Close the mouths of an alternator's stator slots, so that the wires cannot work out into the air gap.

The core is 210 mm long, with 48 slots open to a bore of 125 mm radius. Each slot's mouth is 3 mm wide up to radius 126.5 mm. There the slot widens to 8.8 mm, and it keeps widening outward. Paper 0.3 mm thick lines its two sides. The wires begin at radius 128.8 mm. The rotor runs 1.2 mm inside the bore, so nothing may stand into it. Beyond each end of the core, 6 mm are free before the wires turn.

The closure goes in from one end after winding. Core and winding are then soaked in varnish and baked. It must insulate, carry no eddy currents and stand the heat of the winding. That makes 14,400 a year for 300 machines.

Steel would short the slot's field and aluminium would carry eddy currents, so the wedge is G10 laminate. It is a plain strip of 8 x 2 mm, sawn to length, which suits 14,400 pieces without a mould.

Between the paper liners the slot is 8.8 - 0.6 = 8.2 mm wide. An 8 mm wedge slides in with 0.1 mm on each side, and the varnish later fills that. The mouth is only 3 mm wide, so each tooth tip holds 2.5 mm of the wedge's edge.

The room from the tips to the wires is 2.3 mm. A thickness of 2 mm leaves 0.3 mm for pushing the wedge past the wires.

At 220 mm it stands 5 mm out of the core at each end and keeps the wires off the sharp edge. The winding's temperature still has to be confirmed for this laminate.

CAD program (CadQuery, mm):

```python
"""Slot wedge, drawn round its own middle line, which lies 127.5 from the bore's axis in the machine; z points outward, and the core runs from x = 305 to 515."""

import cadquery as cq

CORE_X = (305, 515)
WEDGE = (8, 2)
OVERHANG = 5

result = (
    cq.Workplane("YZ", origin=(CORE_X[0] - OVERHANG, 0, 0))
    .rect(*WEDGE)
    .extrude(CORE_X[1] - CORE_X[0] + 2 * OVERHANG)
)
```
